An underwater robot arm stands on a square, oil-filled pedestal. Each open end of the pedestal is closed by a bolted plate, and this seal keeps the oil in and the sea out.

- The pedestal's end face is a flat square frame, 200 mm outside and 160 mm inside.
- The plate has a groove 1.6 mm deep, centred on the pedestal. Its inner wall is a 161 mm square with 1.5 mm corner radii; its outer wall is a 169 mm square with 5.5 mm radii.
- Plate and frame are bolted metal to metal over the groove.
- The oil is 0.3 bar over the sea in service and 1 bar over the surroundings in the leak test.
- It touches mineral oil inside and salt water outside, and nothing moves.
- It must be replaceable in the field.
- 20 are needed a year.

The joint is static and sees 1 bar at most, so a flat ring is enough. Nitrile suits both oil and sea water. At 20 a year a mould for a square ring this large doesn't pay; a laser cuts it from 2 mm sheet.

The sheet's thickness sets the squeeze: 2 mm pressed into 1.6 mm is 20%. Rubber hardly changes its volume, so it needs room sideways. The strip is 2.6 mm wide and fills 2.6 x 2 / (4 x 1.6) = 81% of the groove. The bolts can therefore pull the metal faces together.

Its inside is a 161 mm square with 1.5 mm corners, the same as the groove's inner wall. That wall locates the loose ring during assembly. The outside is 166.2 mm square with 4.1 mm corners, which keeps the strip equally wide all round. In the leak test the oil pushes outward with only 0.1 MPa x 1.6 mm = 0.16 N per millimetre, which the squeezed faces resist by friction.

CAD program (CadQuery, mm):

```python
"""Pedestal seal."""

import cadquery as cq

SEAL_LINE = 80.5
GASKET = 2


def oblong(half, r):
    return cq.Workplane("XY").rect(2 * half, 2 * half).extrude(GASKET).edges("|Z").fillet(r)


def seal_track(width):
    a, b = SEAL_LINE + width, SEAL_LINE
    return oblong(a, 1.5 + width).cut(oblong(b, 1.5))


result = seal_track(2.6)
```
